- The plate carries the post on which a wing's strut turns, on a competition robot. Two are needed a year.
- It bridges the 51 mm gap between two parallel 25 mm square aluminium rails and is welded to both. Its top must be flush with theirs.
- The post is 28 mm in diameter and stands on top, its axis 26 mm from the inner rail. One M6 screw from below holds it.
- When the open wing is caught, the strut pushes on the post with 2.6 kN, level and mostly across the gap, 35 mm above the plate.
- Along the rails there is room for 60 mm.

The push tries to tip the post: 2.6 kN x 35 mm = 91 N m. About a quarter of that, 23 N m, reaches each welded edge. A plate 50 mm long and 8 thick has a section modulus of 50 x 8² / 6 = 533 mm³ there, so the welds see 43 MPa. At the screw hole, where half the moment acts, it is about 100. At 4 mm the welds would see 171 MPa, more than 6061 holds there.

The material is 6061 to weld to the rails. The outline is a plain rectangle, 51 x 50, cut by laser and set flush between them.

One 6.6 mm hole passes the M6 screw. It lies 0.5 mm off the middle, where the post's axis falls. If the post tips on its rim the screw pulls with 91 N m / 14 mm = 6.5 kN, which an M6 of class 8.8 holds.

CAD program (OpenSCAD, mm):

```openscad
// Pivot plate.

$fn = 96;

eps = 0.01;

M6_CLEAR = 6.6;
TUBE = 25;
HALF = 340;
RAIL_OUT = 264;  // outer face of the inner rail, from the robot's middle
PIVOT_X = 290;
PIVOT_PLATE = [HALF - TUBE - RAIL_OUT, 50, 8];

difference() {
    translate([-PIVOT_PLATE[0] / 2, -PIVOT_PLATE[1] / 2, 0])
        cube(PIVOT_PLATE);
    translate([PIVOT_X - RAIL_OUT - PIVOT_PLATE[0] / 2, 0, -eps])
        cylinder(d = M6_CLEAR, h = PIVOT_PLATE[2] + 2 * eps);
}
```
